Side wall of a bathroom drawer for 25 kg of contents. The same part is wanted left and right, so 6,000 a year. Heights are from the top of the drawer's floor, lengths from the drawer's front end.

- The floor is 16 mm thick and reaches 5.5 mm past this wall's inner face. It rests on concealed runners, which require the wall to end 13 mm below the floor's underside.
- Front and back boards butt against the inner face with 8 mm dowels, 11 mm proud, at lengths 8 and 382 and heights 14 and 102. The back's rear face is at 390.
- Outside, the runner's screw heads are 17.5 mm from the inner face.
- A fixed rail crosses above the drawer at 138.
- The contents can push sideways with 250 N. Expect damp air.

Since the runners carry the floor directly, this wall only has to hold the box together and the contents in. Moisture-resistant MDF, 16 mm thick and varnished, does that and passes the screw heads with 1.5 mm to spare.

The wall rises 116 mm above the floor, which leaves 22 mm under the rail. With the floor's 16 mm and the 13 mm below it, the board is 145 mm high; its length is 390 mm.

A groove 16.5 mm wide and 6 mm deep runs the full length, so the floor slides in with 0.5 mm of play and 10 mm of wall remains behind it. The router cuts the groove and the four dowel holes, 12 mm deep, in the same face. The holes lie evenly about mid-length, so one part fits both sides.

The model, in FreeCAD:

```python
"""Lower box side. Lengths (x) count from its middle here, not from the drawer's front end."""

import FreeCAD as App
import Part
from FreeCAD import Vector

BOARD = 16
BOX_L = 390
RECESS = 13
LOWER_WALL = 116
GROOVE_D, PLAY = 6, 0.5
DOWEL_D, DOWEL_IN, DOWEL_EDGE = 8, 11, 14
FACE_HOLE = (DOWEL_D, DOWEL_IN + 1)


def pair(width):
    """The two dowels across a strip."""
    return DOWEL_EDGE, width - DOWEL_EDGE


def board(length, width, thick=BOARD, start=0):
    """A board with its worked face at z = 0; edges that are only sanded are drawn square"""
    return Part.makeBox(length, width, thick, Vector(-length / 2, start, -thick))


def grooved(length, wall, places, hole):
    """A wall of a box, grooved for the bottom, whose upper face is at y = 0."""
    groove = board(length, BOARD + PLAY, GROOVE_D, start=-BOARD - PLAY)
    diameter, depth = hole
    holes = [Part.makeCylinder(diameter / 2, depth, Vector(x, y, -depth)) for x, y in places]
    return board(length, wall + BOARD + RECESS, start=-BOARD - RECESS).cut([groove] + holes)


wall = LOWER_WALL

result = grooved(BOX_L, wall, [(s * (BOX_L - BOARD) / 2, y) for s in (-1, 1) for y in pair(wall)], FACE_HOLE)
Part.show(result)
```
